This gear is the driven half of the middle stage, 3:1, in a small vehicle's wheel gearhead. It meshes with a straight 14-tooth pinion of module 1, 20° pressure angle and +0.3 profile shift, 28 mm away, whose teeth reach from 0.5 mm before to 12 mm behind the shoulder on which the gear sits. Its shaft is 14.03 mm in diameter, with 11.3 mm of length for the gear and a 5 × 5 × 10 mm key standing 2 mm proud; another shaft, 18 mm thick, passes 31.9 mm from its axis. It carries 21 N m at peak in both directions, running in grease, and the yearly need is 300.

Three times 14 teeth makes 42. The pinion's +0.3 shift is answered by −0.3 here, which keeps the 28 mm centre distance. It also brings the tip diameter down to 43.4 mm, so the teeth pass the neighbouring 18 mm shaft with 1.2 mm to spare.

The gear is a plain disc 11 mm wide, within the 11.3 mm available and inside the pinion's length at both ends. It is turned, broached, hobbed and case-hardened in 16MnCr5. The tooth force at peak is 21 / 0.021 = 1000 N, or about 270 MPa at the root with a form factor of 3.

The bore is ground to 14 mm after hardening, so it presses on with 0.03 mm of interference. That grip carries most of the torque. The key alone would see 3000 N on 5 × 2 mm, or 300 MPa. The keyway is 2.3 mm deep and leaves 10 mm of steel below the tooth roots.

The part in FreeCAD (millimetres):

```python
"""Second wheel."""

import math
import FreeCAD as App
import Part
from FreeCAD import Vector

EDGE = 0.3  # broken edge of small steel pieces
KEY_DEPTH = {4: (2.5, 1.8), 5: (3, 2.3), 6: (3.5, 2.8)}  # DIN 6885: in the shaft, in the hub
PRESSURE_ANGLE, BACKLASH = 20, 0.05
SECOND_WHEEL = dict(module=1, teeth=42, shift=-0.3, width=11)
SECOND_BORE = 14
SECOND_KEY = (5, 10)

ORIGIN, AXIS = Vector(0, 0, 0), Vector(0, 0, 1)


def polar(radius, angle):
    return Vector(radius * math.cos(math.radians(angle)), radius * math.sin(math.radians(angle)), 0)


def pitch_d(gear):
    return gear["module"] * gear["teeth"]


def tip_d(gear):
    return pitch_d(gear) + 2 * gear["module"] * (1 + gear["shift"])


def half_section(d, length, bore, edge=EDGE):
    """The face from which the blank is revolved; the bore has a lead-in at each end."""
    tip, r = d / 2, bore / 2
    outside = [(tip - edge, 0), (tip, edge), (tip, length - edge), (tip - edge, length)]
    inside = [(r + edge, length), (r, length - edge), (r, edge), (r + edge, 0)]
    points = [Vector(x, 0, z) for x, z in outside + inside]
    return Part.Face(Part.makePolygon(points + points[:1]))


def key_roof(key, d):
    return d / 2 + KEY_DEPTH[key[0]][1]


def hub_keyway(key, d, length):
    return Part.makeBox(key_roof(key, d), key[0], length, Vector(0, -key[0] / 2, 0))


def tooth_gaps(gear):
    """The gaps between a gear's involute teeth, as solids over its face width; a tooth stands on +X."""
    module, count = gear["module"], gear["teeth"]
    pitch, normal = pitch_d(gear) / 2, math.radians(PRESSURE_ANGLE)
    base, root, over = pitch * math.cos(normal), pitch - module * (1.25 - gear["shift"]), tip_d(gear) / 2 + 0.1

    def half_gap(r):
        angle = math.acos(min(base / r, 1))
        tooth = (math.pi / 2 + 2 * gear["shift"] * math.tan(normal)) / count - BACKLASH / (2 * pitch)
        return math.degrees(math.pi / count - tooth - (math.tan(normal) - normal) + (math.tan(angle) - angle))

    start = max(base, root + 0.3 * module)
    flank = [polar(r, half_gap(r)) for r in (start + (over - start) * (k / 4) ** 1.5 for k in range(5))]
    other = [Vector(p.x, -p.y, 0) for p in flank]
    foot = polar(root, 0.6 * half_gap(start))

    flank_curve, other_curve = Part.BSplineCurve(), Part.BSplineCurve()
    flank_curve.interpolate(flank)
    other_curve.interpolate(other)
    outer = Part.makePolygon([flank[-1], Vector(over + 1, 0, 0), other[-1]])
    inner = Part.makePolygon([other[0], Vector(foot.x, -foot.y, 0), foot, flank[0]])
    outline = Part.Wire([flank_curve.toShape(), *outer.Edges, other_curve.toShape(), *inner.Edges])
    gap = Part.Face(outline).extrude(Vector(0, 0, gear["width"]))
    return [gap.rotated(ORIGIN, AXIS, (k + 0.5) * 360 / count) for k in range(count)]


gear = SECOND_WHEEL
hole = SECOND_BORE
key = SECOND_KEY

# The section stands in the middle of a tooth gap, so that the seam of the blank is cut away
section = half_section(tip_d(gear), gear["width"], hole).rotated(ORIGIN, AXIS, 180 / gear["teeth"])
wheel = section.revolve(ORIGIN, AXIS, 360)
wheel = wheel.cut(hub_keyway(key, hole, gear["width"]))
wheel = wheel.cut(tooth_gaps(gear))

result = wheel.removeSplitter()
Part.show(result)
```
